A hand vice, one of the tools of a work prosthesis, opens about a hinge. This part is the hinge's axle.

It passes through a fixed jaw, 12 mm thick, which stands between the two cheeks of the moving jaw. The cheeks are 1.8 mm thick and their outer faces are 16 mm apart. All three holes are 6 mm and in line. With the clamping screw fully tightened, the moving jaw pulls on the hinge with 1.5 kN across the axle. The jaw swings about 9.5° in use, among filings and oil. A service workshop must be able to take the hinge apart with hand tools and put it back with the same axle. Production is 200 a year.

The load is shared by two shear planes: 1,500 / (2 x 27.8 mm²) = 27 MPa in a 5.95 mm pin. The thin cheeks matter more, since each presses on the pin with 750 / (1.8 x 5.95) = 70 MPa. C45 carries both easily and wears better than soft steel.

The pin must come out again, so I do not rivet it. One end has a 10 mm head, 3 mm thick. The other has a groove, 5 mm in diameter, for a standard retaining clip. The groove starts 16.1 mm from the head and is 0.05 mm wider than the 0.7 mm clip, which gives the 16 mm wide jaw up to 0.15 mm of side play, and it lies outside both shear planes, so the loaded section stays full. The pin ends 2 mm past the groove's start, with a 0.4 mm chamfer for entry.

The whole part is round, so it is turned and grooved from bar, then faced on the head and blackened.

The part in CadQuery (millimetres):

```python
"""Vice pin."""

import cadquery as cq

EDGE = 0.5  # usual chamfer
RUN = 0.05  # play of a running fit, off the shaft
VICE_PIN_D = 6
VICE_PIN_HEAD_D = 10
VICE_GROOVE_D = 5
PIN_HEAD_T, PIN_TAIL, CLIP_T, CLIP_PLAY = 3, 2, 0.7, 0.05  # the groove is for a DIN 6799 clip
CARRIER_W = 16
END_PLAY = 0.1

VICE_PIN_GRIP = CARRIER_W + END_PLAY

head = (
    cq.Workplane("XY", origin=(0, 0, -PIN_HEAD_T))
    .circle(VICE_PIN_HEAD_D / 2)
    .extrude(PIN_HEAD_T)
    .faces("<Z")
    .edges()
    .chamfer(EDGE)
)

pin = (
    head.faces(">Z")
    .workplane(origin=(0, 0, 0))
    .circle((VICE_PIN_D - RUN) / 2)
    .extrude(VICE_PIN_GRIP + PIN_TAIL)
    .faces(">Z")
    .edges()
    .chamfer(0.4)
)

groove = (
    cq.Workplane("XY", origin=(0, 0, VICE_PIN_GRIP))
    .circle((VICE_PIN_D + 1) / 2)
    .circle(VICE_GROOVE_D / 2)
    .extrude(CLIP_T + CLIP_PLAY)
)

result = pin.cut(groove)
```
